The upright of a squat rack, 10,000 a year, is welded to a base plate and propped on the lifter's side and the far side up to 175 mm above its foot; a 45 mm square column telescopes inside it and a slider with a 50.8 mm square bore runs outside. Heights from the foot: the slider's 10 mm pin enters the inner side wall at 553 to 1,053 mm in 50 mm steps, a 10 mm lock pin passes right through from side to side at 1,104 mm or front to back at 1,148 mm, and a guide cap covering the top 20 mm snaps into 6.5 mm holes in both sides, 12.5 mm below the top. Either pin brings 1,472 N, and the column adds that load's 30 mm offset toward the lifter and a 125 N push at 1,880 mm.

Column and slider fix a 50 mm square tube, which leaves wall, steel and length to settle. I take S355 with a 1.5 mm wall: the 47 mm bore gives the column 2 mm for seam, bow and coat.

The slider's pin bears on one wall only, at 1,472 / (10 × 1.5) = 98 MPa. Bending is worst just above the props: 125 × 1,705 + 1,472 × 30 = 257 N·m, over about 4,570 mm³, is 56 MPa.

The pin holes are 11 mm. The row of eleven pierces only the inner wall, so the opposite wall stays whole there. The two lock holes go through both walls, which puts that pin in double shear.

At 1,197 mm long, the tube leaves 49 mm above the upper lock hole for the cap. Half-round notches at the foot drain the tube before powder coating. It is sawn and drilled in a jig.

CAD program (CadQuery, mm):

```python
"""Post."""

import cadquery as cq

TUBE = 50
INSIDE_R = 1
THIN_WALL = 1.5  # leaves the column 2 of play for tolerance, bow, seam and coat
PITCH = 50  # of the setting holes
PIN_HOLE = 11
NOTCH = 10  # half-round drains at welded tube ends
STUD_HOLE, STUD_IN = 6.5, 12.5  # from the tube's top, for the snaps of the guide cap
POST_L, POST_HOLES, POST_TOP_HOLE, POST_FRONT_HOLE = 1197, 11, 1053, 1148
LIFT = 1  # pushed through the post, the lock pin carries the column so far clear of the slider's pin
POST_ZS = [POST_TOP_HOLE - k * PITCH for k in range(POST_HOLES)]
POST_CROSS_HOLE = POST_TOP_HOLE + PITCH + LIFT  # meets the column's side holes


def box_tube(width, height, length, wall):
    outside = (
        cq.Workplane("XY")
        .rect(width, height)
        .extrude(length)
        .edges("|Z")
        .fillet(wall + INSIDE_R)
    )
    inside = (
        cq.Workplane("XY")
        .rect(width - 2 * wall, height - 2 * wall)
        .extrude(length)
        .edges("|Z")
        .fillet(INSIDE_R)
    )
    return outside.cut(inside)


def cross_hole(plane, z, diameter):
    return cq.Workplane(plane).center(0, z).circle(diameter / 2).extrude(TUBE, both=True)


setting_holes = (
    cq.Workplane("YZ", origin=(TUBE / 2, 0, 0))
    .pushPoints([(0, z) for z in POST_ZS])
    .circle(PIN_HOLE / 2)
    .extrude(-TUBE / 2)
)

post = (
    box_tube(TUBE, TUBE, POST_L, THIN_WALL)
    .cut(setting_holes)
    .cut(cross_hole("YZ", POST_CROSS_HOLE, PIN_HOLE))
    .cut(cross_hole("XZ", POST_FRONT_HOLE, PIN_HOLE))
    .cut(cross_hole("YZ", POST_L - STUD_IN, STUD_HOLE))
    .cut(cross_hole("XZ", 0, NOTCH))
)

result = post
```
